This is the horizontal arm of a laboratory stand. It slides and turns in a clamp on an upright rod and carries a small block that holds a temperature probe.

Datum: the face of the block that meets the arm. The block has a 4.5 mm hole on the arm's axis; 7.9 mm in, it breaks into the hole for the probe, which must stay free. The probe's axis is 11 mm from the datum. The clamp's bore is 7.2 mm wide and 15 mm long, centred on the upright, and a screw presses on the arm there.

The probe has to reach 133 mm from the upright with the clamp's bore still filled. Someone may lean on the probe with 10 N. Steam and splashes are constant. 3,000 a year.

Reach sets the length. The probe at 133 mm, less 11 mm in the block, plus half the clamp's 15 mm, needs 129.5 mm of rod. I make it 149 mm, which takes the probe out to 152 mm.

It is bright 7 mm bar in stainless 303, which resists steam and turns well. In the 7.2 mm bore it slides freely and still sits straight. At full reach 10 N on the probe acts 145 mm from the clamp's edge: 1,450 / 33.7 = 43 MPa, so the arm springs back.

The front end is turned down to a knurled spigot that is pressed into the block's 4.5 mm hole, so no screw can work loose. It is 7.5 mm long and stops 0.4 mm short of the probe's hole. The square shoulder behind it seats against the block. Both ends have 0.5 mm chamfers, to start the press fit and to enter the clamp.

The model, in CadQuery:

```python
"""Arm. Its knurled spigot, from z = 0 up, is pressed into the holder."""

import cadquery as cq

ROD_D = 7
ROD_CHAMFER = 0.5
ARM_L = 149
SPIGOT_D, SPIGOT_L, SPIGOT_FIT = 4.5, 7.5, 0.05

result = (
    cq.Workplane("XY")
    .circle(ROD_D / 2)
    .extrude(-ARM_L)
    .faces("<Z")
    .chamfer(ROD_CHAMFER)
    .union(
        cq.Workplane("XY")
        .circle((SPIGOT_D + SPIGOT_FIT) / 2)
        .extrude(SPIGOT_L)
        .faces(">Z")
        .chamfer(ROD_CHAMFER)
    )
)
```
